- Job: space 17 rollers evenly round the inner ring of a tapered roller bearing, and hold them to it when the outer ring is off.
- Heights are from the inner ring's back face. The rollers' axes meet on the shaft axis at 122 mm, at 17.5° to it.
- Each roller tapers toward that apex with a half-angle of 2.5°, its ends 104.3 and 122.8 mm from it.
- Inner ring: 56.5 mm rib from 21.9 to 25.4 mm, 68.5 mm rib below 4.1 mm. Outer ring: 20° cone through the apex, from 6.45 to 25.5 mm. Touch neither.
- Above 25.4 mm, stay between 56 and 77 mm diameter and below 27.4 mm.
- A roller's small end must lift less than 1.05 mm.
- The inner ring goes in after the rollers, small rib first; no fastening per roller.
- Turns at about 860 rpm in gear oil with sulphur additives, 120 °C; light loads.
- 200,000 a year, at low cost.

Loads are light and the number is large, so this is one pressing in 1.5 mm DC01. Polyamide would age in this oil.

The wall is a 19.2-degree cone aimed at the same apex. That puts it outside the roller centres and, when centred, at least 1.46 mm inside the outer ring. An inward flange with a 60 mm bore stiffens the small end and clears the rib by 1.75 mm.

Each window follows its roller's taper, with 0.1 mm of play a side and 0.2 mm at each end. Over the middle 9 mm, wings reach in 0.65 mm from both bridges and make the opening 1.1 mm narrower than the roller. Their coined faces slope 25 degrees, so with the cage centred a roller lifts 0.1/sin 25° = 0.24 mm at the wings. They end 14.5 mm from its large end, so when it tips about that end its small end lifts about 0.24 × 18.5/14.5 = 0.31 mm. The cage's own float adds to that, and the total needs a test.

The shape here is the closed one. The soft bridges are made bowed outward to admit the inner ring, then closed together in a cone die.

CAD program (CadQuery, mm):

```python
"""Cage."""

from math import cos, radians, sin, tan
import cadquery as cq

APEX = 122  # height over the cone's back face
CUP_ANGLE = 20
CONE_ANGLE = 15
ROLLER_TILT = (CUP_ANGLE + CONE_ANGLE) / 2
ROLLER_TAPER = (CUP_ANGLE - CONE_ANGLE) / 2
ROLLERS = 17
FIRST_ROLLER = 12.5  # degrees from +x
ROLLER_LENGTH = 18.5
LARGE_END = 122.8  # from the apex
SHEET = 1.5
CAGE_ANGLE = 19.2  # its outside points at the apex too
CAGE_TOP = 26.2  # proud of the rings' faces, so the housing's shoulder stays outside 77 and the shaft's inside 56
CAGE_RIM = 2.5  # height of the large ring's edge
CAGE_BORE = 60
CAGE_BEND = 2.5  # inner radius of the flange
POCKET_SIDE_PLAY, POCKET_END_PLAY = 0.1, 0.2  # at each side and each end
POCKET_CORNER = 0.8
WING = 0.65  # a wing on each side of a bridge stands so far into the window, and guides and keeps the roller
WING_FROM, WING_TO = 5.5, 14.5  # from the roller's large end
WING_SLOPE = 25  # of its coined face
POCKET_ENDS = -POCKET_END_PLAY, ROLLER_LENGTH + POCKET_END_PLAY
WING_ENDS = WING_FROM - WING, WING_TO + WING


def radius_at(angle, z):
    """Radius, at height z, of a cone that opens downward from the apex."""
    return (APEX - z) * tan(radians(angle))


def from_apex(angle, along, out=0):
    """(r, z) of a point so far along a line from the apex, and so far out from that line."""
    a = radians(angle)
    return along * sin(a) + out * cos(a), APEX - along * cos(a) + out * sin(a)


def roller_radius(z):
    """At z from the large end, without the crown."""
    return (LARGE_END - z) * tan(radians(ROLLER_TAPER))


def roller_place(k):
    """Origin in the large end of roller k, z toward the apex, x toward the cup."""
    r, z = from_apex(ROLLER_TILT, LARGE_END)
    turn = cq.Location((0, 0, 0), (0, 0, 1), FIRST_ROLLER + k * 360 / ROLLERS)
    return turn * cq.Location((r, 0, z), (0, 1, 0), -ROLLER_TILT)


def cage_wall(z, depth=0):
    """(r, z) on the outside of the cage's wall, or so deep under it."""
    return radius_at(CAGE_ANGLE, z) - depth / cos(radians(CAGE_ANGLE)), z


def mirrored(side):
    return side + [(-y, z) for y, z in reversed(side)]


def window_outline():
    """(y, z) round a window, in its roller's axes."""
    stations = [(z, 0) for z in POCKET_ENDS + WING_ENDS] + [(WING_FROM, WING), (WING_TO, WING)]
    return mirrored([(roller_radius(z) + POCKET_SIDE_PLAY - wing, z) for z, wing in sorted(stations)])


def wedge_outline(x):
    """(y, z) round the wedge, at x from the roller's axis."""
    slope = radians(WING_SLOPE)
    return mirrored([((roller_radius(z) + POCKET_SIDE_PLAY) / cos(slope) - x * tan(slope), z) for z in WING_ENDS])


def pocket_cuts():
    """The pierced window, and the wedge that is coined off its wings so that they lie along the roller's flank."""
    depth = roller_radius(0)
    points = window_outline()
    outline = cq.Sketch().polygon([*points, points[0]]).vertices().fillet(POCKET_CORNER).reset()
    window = cq.Workplane("YZ").placeSketch(outline).extrude(depth)
    wedge = (
        cq.Workplane("YZ")
        .polyline(wedge_outline(0))
        .close()
        .workplane(offset=depth)
        .polyline(wedge_outline(depth))
        .close()
        .loft()
    )
    return window, wedge


under = CAGE_TOP - SHEET
outer_bend, inner_bend = cage_wall(CAGE_TOP), cage_wall(under, SHEET)
window, wedge = pocket_cuts()

section = (
    cq.Sketch()
    .polygon(
        [
            cage_wall(CAGE_RIM, SHEET),
            cage_wall(CAGE_RIM),
            outer_bend,
            (CAGE_BORE / 2, CAGE_TOP),
            (CAGE_BORE / 2, under),
            inner_bend,
            cage_wall(CAGE_RIM, SHEET),
        ]
    )
    .vertices(cq.selectors.NearestToPointSelector((*outer_bend, 0)))
    .fillet(CAGE_BEND + SHEET)
    .reset()
    .vertices(cq.selectors.NearestToPointSelector((*inner_bend, 0)))
    .fillet(CAGE_BEND)
    .reset()
)
cage = cq.Workplane("XZ").placeSketch(section).revolve(360, (0, 0, 0), (0, 1, 0))

pocket = window.union(wedge).val()
for k in range(ROLLERS):
    cage = cage.cut(cq.Workplane(obj=pocket.moved(roller_place(k))))

result = cage
```
